After a trip, this part turns the handle drum of a breaker pole back to off, yet it must never overcome the link that holds the drum on with 27 N x 5 mm x sin 25° = 57 Nmm (estimate), and three of them share a handle limit of 400 Nmm. It sits round a fixed 4 mm arbor in the drum's hollow, which is 10.8 mm across; measured from the hollow's floor, the drum's rim ends at 3 mm and the case wall is at 6.1 mm or more. One end presses on a 2.2 mm peg of the drum, 5 mm straight below the axis when off, and the other on a 2.2 mm peg of the case, 9.5 mm behind the axis and reaching from the wall down to 2.5 mm; the drum turns 90 degrees, 20,000 times, and 1.5 million are needed a year.

The torque may be small but has to last over a quarter turn, which suits a torsion spring with many turns of thin wire. It is coiled from spring steel, 0.45 mm thick, and has nearly six turns at 4.8 mm mean diameter when fitted, as modelled. Free, it must be coiled with 70 degrees less: 5.75 turns at 4.96 mm.

- **Torque:** the rate is 206,000 x 0.45⁴ / (64 x 4.8 x 5.95) = 4.6 Nmm per radian. Fitted with 70 degrees of wind it gives about 6 Nmm, and at 160 degrees, switched on, 13. That is far below the 57 that hold the drum, and three springs take a tenth of the handle's limit.
- **Stress:** 32 x 13 / (π x 0.45³) = 1,450 MPa. With three turns fewer it would be about 2,900, more than such wire bears.
- **Diameter:** switching on winds it tighter, from 4.35 to about 4.15 mm inside, still free of the arbor.
- **Legs:** both are straight and run 1 mm past the points where they touch their pegs. The case leg lies 3.7 mm above the hollow's floor, so it clears the turning rim.

The model, in build123d:

```python
"""Handle spring, as fitted with the handle off.

The origin is on the drum's axis, 3.7 mm above the hollow's floor; X runs forward, Y up and Z away from that floor.
"""

import math
from build123d import *

CONTACT_OPEN = 12.5
HUB_R = 2.2
PEG_R = 1.1
ANCHOR_R = 1.5
HOOK_ANGLE = -28
HOOK_BACK = 2
TRIP = 10.5
TRIP_R = 11
TRIP_ANGLE = 68
WIRE_BEND = 2
CONTACT_BACK = 2
SPRING_HOOK = 4.8
TORSION = {  # wire, mean radius, whole turns, pitch, preload in degrees
    "handle": (0.45, 2.4, 5, -0.55, 70), "opening": (1.1, 3, 2, -1.2, 10),
    "contact": (0.9, 2.25, 2, 1, 18), "latch": (0.4, 2.6, 3, 0.5, 30)}


def polar(radius, angle):
    return Vector(radius, 0).rotate(Axis.Z, angle)


def bearing(way):
    return math.degrees(math.atan2(way.Y, way.X))


CONTACT_AT, STOP_AT, ANCHOR_AT = polar(7, 139), polar(9, 100), polar(9, -70)
LATCH_PEG_AT = polar(4, HOOK_ANGLE - TRIP) + polar(HOOK_BACK + PEG_R, HOOK_ANGLE - TRIP - 90)
TRIP_AT = polar(TRIP_R, TRIP_ANGLE)
DRUM_PEG_AT = polar(5, -90)
CASE_PEG_AT = polar(9.5, 180)
CONTACT_STOP = (STOP_AT - CONTACT_AT).rotate(Axis.Z, CONTACT_OPEN)
HOOK_WIRE_R = TORSION["contact"][0] / 2
PEGS = {  # centre and radius of what a spring's first and second leg press on
    "handle": ((CASE_PEG_AT, PEG_R), (DRUM_PEG_AT, PEG_R)),
    "opening": ((ANCHOR_AT, ANCHOR_R), (CONTACT_AT, HUB_R)),
    "contact": ((Vector(-7, CONTACT_BACK + HOOK_WIRE_R), -HOOK_WIRE_R), (CONTACT_STOP, ANCHOR_R - 0.02)),
    "latch": ((TRIP_AT, HUB_R), (LATCH_PEG_AT, PEG_R - 0.04))}


def winding(radius, pitch, start, angle, z=0):
    """Turns about Z whose ends run out level."""
    steps = round(angle / 30)
    points = [polar(radius, start + angle * k / steps) + (0, 0, z + pitch * angle / 360 * k / steps) for k in range(steps + 1)]
    return Spline(*points, tangents=[polar(1, start + 90), polar(1, start + angle + 90)], tangent_scalars=[1, 1])


def legs(name):
    """A torsion spring's first leg, the angle at which its turns start, their angle, and its second leg."""
    diameter, radius, turns = TORSION[name][:3]
    (a, a_r), (b, b_r) = PEGS[name]
    lean_a, lean_b = (math.acos((radius + diameter / 2 + r) / peg.length) for peg, r in ((a, a_r), (b, b_r)))
    start, end = bearing(a) + math.degrees(lean_a), bearing(b) - math.degrees(lean_b)
    first = a.length * math.sin(lean_a) + (0 if name == "contact" else 1)
    return first, start, 360 * turns + (end - start) % 360, b.length * math.sin(lean_b) + 1


def spring_line(name):
    diameter, radius, _, pitch, _ = TORSION[name]
    first, start, angle, second = legs(name)
    with BuildLine() as line:
        turns = winding(radius, pitch, start, angle)
        tip = turns @ 0 - (turns % 0) * first
        if name == "contact":  # another of the breaker's springs, whose first leg ends in a hook
            FilletPolyline(tip + (0, 0, SPRING_HOOK), tip, turns @ 0, radius=WIRE_BEND * diameter)
        else:
            Line(tip, turns @ 0)
        Line(turns @ 1, turns @ 1 + (turns % 1) * second)
    return line.wire()


name = "handle"
path = spring_line(name)
diameter = TORSION[name][0]

with BuildPart() as part:
    with BuildSketch(Plane(path @ 0, z_dir=path % 0)):
        Circle(diameter / 2)
    sweep(path=path, is_frenet=True)

result = part.part
```
